- Purpose: a lip under a pool-cleaning robot, just behind its 230 mm wide suction mouth. It narrows the gap to the pool floor, so that the pump draws from the front and loosened dirt is not left behind.
- Holder: a downward-open slot in the robot's underside, 235.6 mm long, 1.7 mm wide at its roof and 1.8 at its mouth. The roof is 11 mm above the pool floor, the mouth 6 mm.
- Tile edges stand up to 1.5 mm proud and must pass without rubbing; larger grit must be able to push the lip aside.
- Chlorinated or salted water, 5 to 40 °C.
- It should be replaceable by hand, without tools.
- 40,000 a year.

A plain strip does this job, so it is die cut from 2 mm EPDM sheet, which stands chlorine and needs no mould. It measures 236 x 9 mm with 1 mm corners.

The thickness is 0.2 to 0.3 mm more than the slot, and the squeeze alone holds the strip; it pulls out and pushes in by hand. The length is 0.4 mm over the slot's, so the ends are also tight, and it covers the full 230 mm mouth.

With its upper edge on the slot's roof, the 9 mm height leaves the lower edge 2 mm above the pool floor. That clears a 1.5 mm tile edge. Four millimetres hang free below the slot, which lets the rubber bend when larger grit strikes it.

The part in build123d (millimetres):

```python
"""Scraper, drawn lying flat about its middle: y is its height, z its thickness.

FLOOR_Z and SCRAPER_Z are heights above the pool floor, of the slot's roof and of the strip's lower edge.
"""

import math
from build123d import *

FLOOR_Z = 11
SCRAPER_T = 2
SCRAPER_Z = 2
SCRAPER_LONG = 236


def slope(angle):
    return math.tan(math.radians(angle))


def outline(points):
    """A closed wire on XY through (x, y) or (x, y, corner radius)."""
    corners, runs = [Vector(*p[:2]) for p in points], []
    for k, p in enumerate(points):
        here, r = corners[k], p[2] if len(p) > 2 else 0
        back, on = (corners[k - 1] - here).normalized(), (corners[(k + 1) % len(points)] - here).normalized()
        if r:
            half = math.radians(back.get_angle(on)) / 2
            runs.append((here + back * (r / math.tan(half)), here + (back + on).normalized() * (r / math.sin(half) - r), here + on * (r / math.tan(half))))
        else:
            runs.append((here,))
    edges = []
    for run, after in zip(runs, runs[1:] + runs[:1]):
        if len(run) == 3:
            edges.append(Edge.make_three_point_arc(*run))
        if (after[0] - run[-1]).length > 1e-6:
            edges.append(Edge.make_line(run[-1], after[0]))
    return Wire(edges)


def inset(points, by):
    """The corners of an outline, moved inward."""
    corners = [Vector(*p[:2]) for p in points]
    turn = math.copysign(1, sum(a.X * b.Y - a.Y * b.X for a, b in zip(corners, corners[1:] + corners[:1])))
    moved = []
    for k, p in enumerate(points):
        a, b = (corners[k] - corners[k - 1]).normalized(), (corners[(k + 1) % len(points)] - corners[k]).normalized()
        at = corners[k] + Vector(-a.Y - b.Y, a.X + b.X) * (turn * by / (1 + a.dot(b)))
        r = p[2] if len(p) > 2 else 0
        moved.append((at.X, at.Y, r and max(r - by * math.copysign(1, turn * a.cross(b).Z), 0.3)))
    return moved


def rect(x0, x1, y0, y1, r=0):
    front, rear = r if isinstance(r, tuple) else (r, r)
    return [(x0, y0, front), (x1, y0, front), (x1, y1, rear), (x0, y1, rear)]


def centred(wide, high, r=0):
    return rect(-wide / 2, wide / 2, -high / 2, high / 2, r)


def prism(points, z0, z1, draft=0.0, on=Plane.XY):
    """The outline drawn from z0 to z1; draft narrows it toward z1."""
    first = on * outline(points).moved(Pos(0, 0, z0))
    if not draft:
        return Solid.extrude(Face(first), on.z_dir * (z1 - z0))
    return Solid.make_loft([first, on * outline(inset(points, abs(z1 - z0) * slope(draft))).moved(Pos(0, 0, z1))], ruled=True)


def scraper_outline():
    return centred(SCRAPER_LONG, FLOOR_Z - SCRAPER_Z, 1)


with BuildPart() as strip:
    add(prism(scraper_outline(), 0, SCRAPER_T))

result = strip.part
```
